Please design the hinge pin between a belt tensioner's aluminium arm and its spring strut.

The datum is the face of the arm's round pad, about 23 mm across, with an M8 thread in its centre. You may have the pad recessed by up to 4 mm. The strut's eye has a PTFE-lined bush, 16 mm bore and 12 mm long, centred 9 mm above the pad. Above and below the eye a rubber seal 3 mm thick is stretched on the pin. An M8 bolt with an 18 mm flange passes through the pin and clamps it with about 15 kN.

The strut pushes up to 2,140 N across the pin and swings through 16° as the engine runs. However hard the bolt is tightened, the eye must stay free. 100,000 a year.

The eye stays free if the bolt clamps the pin and never the eye. So the pin is a tube that stands 18 mm above the pad: 12 mm for the eye and 3 mm for each seal. It is 15.96 mm outside for 0.04 mm of running play, with an 8.4 mm bore for the bolt.

A plain tube would press on the aluminium with 15,000 N over 125 mm², or 120 MPa, before the strut adds any bending. A collar 20 mm across at the foot nearly halves that. It is 2.5 mm thick and let into the pad, so the strut's push goes into the wall of the recess and not into the bolt.

The lined bush needs a hard, smooth partner: 16MnCr5, cold extruded with its collar, pierced, case hardened and ground. A 0.5 mm radius eases the corner above the collar, and 0.4 mm chamfers lead it in.

The part in OpenSCAD (millimetres):

```openscad
// Joint tube. Its collar spreads the bolt's load on the arm, and takes the strut's force in shear.
//
// z = 0 is the collar's foot, 2.5 mm below the face of the arm's pad.

$fn = 96;

EYE_T = 12;
EYE_BUSH = [16, 18, EYE_T]; // ISO 3547 wrapped bush
TUBE_L = 18;
TUBE_BORE = 8.4;
COLLAR_D = 20; // the joint tube's foot, let into the arm
COLLAR_T = 2.5;
RUN = 0.04;
CHAMFER = 0.4; // lead-ins
ROOT_R = 0.5; // the root of a steel flange

// Half section of a tube, chamfered at both ends of its outside.
module tube_section(bore, outside, length, edge) {
    polygon([
        [bore / 2, 0],
        [outside / 2 - edge, 0],
        [outside / 2, edge],
        [outside / 2, length - edge],
        [outside / 2 - edge, length],
        [bore / 2, length]
    ]);
}

module pin() {
    rotate_extrude()
        // rounds only the inner corner, where the tube meets the collar
        offset(r = -ROOT_R) offset(delta = ROOT_R)
            union() {
                tube_section(TUBE_BORE, EYE_BUSH[0] - RUN, COLLAR_T + TUBE_L, CHAMFER);
                tube_section(TUBE_BORE, COLLAR_D - RUN, COLLAR_T, CHAMFER);
            }
}

pin();
```
